- Job: fixed to a kitchen wall, it carries a boiler that is lifted on from the front and must not slip off.
- The boiler's back stands 8 mm off the wall. It has a lip 300 mm wide and 14 mm long, which slopes down toward the wall at 25° from vertical.
- Weight of the filled boiler: 300 N. It also tips forward with about 90 N at this height; a screw lower down holds its foot.
- Two 4.8 mm wall screws in plugs, with heads 4 mm high. The masonry is unknown, and a drilled hole may turn out useless.
- Damp air, out of sight. 20,000 a year.

The plate answers the boiler's lip with the same lip turned upward: 300 mm wide, 14 mm long and 25° off vertical. The slope draws the boiler to the wall as it settles.

Without friction, 300 N of weight is 710 N square to the lip. Taken at the lip's very edge, the bend in 1.5 mm sheet sees 6 × (710/300) × 14 / 1.5² = 88 MPa. For DX51D I count on a yield of 140, which its standard doesn't guarantee. At the screws, 20 mm lower, the leg could pass that if the lips had no friction, so 1.5 mm needs a load test. The steel comes galvanised, which saves painting a hidden piece. It is blanked, pierced and folded once.

Below the bend a 30 mm leg lies flat on the wall. It has three 5.5 mm holes on each side, 90, 110 and 130 mm from the middle, so a fitter who hits a bad spot moves 20 mm along. Sheet and screw head together stand 5.5 mm off the wall, inside the 8 mm gap.

CAD program (OpenSCAD, mm):

```openscad
// Wall plate.

$fn = 96;

PLATE = 1.5;  // wall plates. The inside radius of a bend is one thickness
HANG_WIDTH = 300;
HANG_LEG = 30;
HANG_LIP = 14;
HANG_ANGLE = 25;

WALL_HOLES = [for (s = [-1, 1], x = [90, 110, 130]) s * x];
WALL_DROP = 20;

eps = 0.01;

// Points on an arc about c, from angle a to angle b
function arc(c, r, a, b, steps = 12) =
    [for (i = [0:steps]) let (t = a + (b - a) * i / steps) c + r * [cos(t), sin(t)]];

// Plate with its leg down the wall and its lip leaning away from it.
module hanger() {
    lean = HANG_ANGLE;
    mitre = PLATE / 2 * tan(lean / 2);
    tip = [-PLATE / 2 - HANG_LIP * sin(lean), HANG_LIP * cos(lean)];
    d = PLATE / 2 * [cos(lean), sin(lean)];
    bend = [-2 * PLATE, -mitre - PLATE * tan(lean / 2)];  // centre of both radii
    outline = concat(
        [[0, -HANG_LEG]],
        arc(bend, 2 * PLATE, 0, lean),
        [tip + d, tip - d],
        arc(bend, PLATE, lean, 0),
        [[-PLATE, -HANG_LEG]]
    );
    rotate([90, 0, 90])
        linear_extrude(height = HANG_WIDTH, center = true)
            polygon(outline);
}

module plate() {
    difference() {
        hanger();
        for (x = WALL_HOLES)
            translate([x, -PLATE - eps, -WALL_DROP])
                rotate([-90, 0, 0])
                    cylinder(d = 5.5, h = PLATE + 2 * eps);  // for No. 10 wall screws
    }
}

plate();
```
